A player pushes this arm toward the face of a toy guitar to bend a note. Heights are from the axis of the rotor that carries it, measured along the arm's foot.

- Rotor bore: 4.6 mm at a seat 8 mm below the axis, opening to 5.1 mm at its top, 18 mm above. Under the seat is a 3.2 mm hole through a 3 mm floor.
- Below the floor come a rubber washer, 8 × 3.2 × 4 mm, to be squeezed by a fifth, and an M3 flange nut 4 mm high. The arm must swivel and stay put.
- The rotor turns 44 degrees. The foot passes a slot 5.5 mm wide in a cover that it leaves at most 22 mm from the axis.
- At full travel, turned along the slot, it passes over a bezel 15 mm above the axis, 34 to 54 mm out.
- The end carries a soft grip and lies about 165 mm from the axis.
- Worst push at the end: 20 N, without a lasting bend.
- It looks like a real guitar's arm. 500,000 a year.

Stiffness and looks both point to a chromed steel rod, and bending wire suits this quantity. I take drawn C45, 4.5 mm thick. The worst push bends it by about 20 × 150 = 3,000 N·mm at the rotor's top, which is 335 MPa. At 3 mm it would be over 1,100 MPa.

The foot is turned down to 3 mm and threaded over 10.2 mm. That is the 3 mm floor, 3.2 mm of squeezed washer and the 4 mm nut, so running the nut flush with the end sets the friction.

The rod stays straight to 30.5 mm above the axis, past the cover. A 60 degree bend then lays it over toward the hand, and a second bend takes back 22 degrees. Without the second, the arm at full travel would slope 14 degrees down into the guitar. With it, the rod clears the bezel by about 5 mm and rises from there. The bend radii are 9 and 12 mm, at least two diameters.

A small head, 5.4 mm across, at the end keeps the grip on.

The model, in FreeCAD:

```python
"""Whammy arm."""

from math import cos, radians, sin

import FreeCAD as App
import Part
from FreeCAD import Vector

ROD = 4.5
ROD_SHANK = 30.5
ROD_BENDS = [(9, 60), 7.5, (12, -22), 121]
ROTOR_FOOT = -11
ROTOR_SEAT = -8
ARM_THREAD = 3
ARM_HEAD = (5.4, 1.2)
ARM_NUT = 4
FRICTION_FITTED = 3.2
ARM_FOOT = ROTOR_FOOT - FRICTION_FITTED - ARM_NUT  # the nut is run flush with the arm's end, which squeezes the rubber washer by a fifth


def heading(angle):
    """The direction at an angle from Z towards X."""
    return Vector(sin(radians(angle)), 0, cos(radians(angle)))


def track(start, steps):
    """A line from the start along Z, bending towards X: straights (length) and bends (radius, angle).

    Returns the wire, its end point and its direction there.
    """
    edges, point, way = [], start, 0
    for step in steps:
        if isinstance(step, tuple):
            radius, bend = step
            middle = point + heading(way + bend / 4) * (2 * radius * sin(radians(abs(bend) / 4)))
            end = point + heading(way + bend / 2) * (2 * radius * sin(radians(abs(bend) / 2)))
            edges.append(Part.Arc(point, middle, end).toShape())
            way += bend
        else:
            end = point + heading(way) * step
            edges.append(Part.LineSegment(point, end).toShape())
        point = end
    return Part.Wire(edges), point, heading(way)


ARM_STEPS = [ROD_SHANK - ARM_FOOT, *ROD_BENDS]
ARM_ORIGIN = Vector(0, 0, ARM_FOOT)
ARM_PATH, ARM_END, ARM_WAY = track(ARM_ORIGIN, ARM_STEPS)

profile = Part.Wire(Part.Circle(ARM_ORIGIN, Vector(0, 0, 1), ROD / 2).toShape())
arm = ARM_PATH.makePipeShell([profile], True, False)

thread_length = ROTOR_SEAT - ARM_FOOT
waste = Part.makeCylinder((ROD + 1) / 2, thread_length, ARM_ORIGIN).cut(
    Part.makeCylinder(ARM_THREAD / 2, thread_length, ARM_ORIGIN)
)
arm = arm.cut(waste)

# a head that the tip is stretched over
head = Part.makeCylinder(ARM_HEAD[0] / 2, ARM_HEAD[1], ARM_END - ARM_WAY * ARM_HEAD[1], ARM_WAY)
arm = arm.fuse(head).removeSplitter()

result = arm
Part.show(result)
```
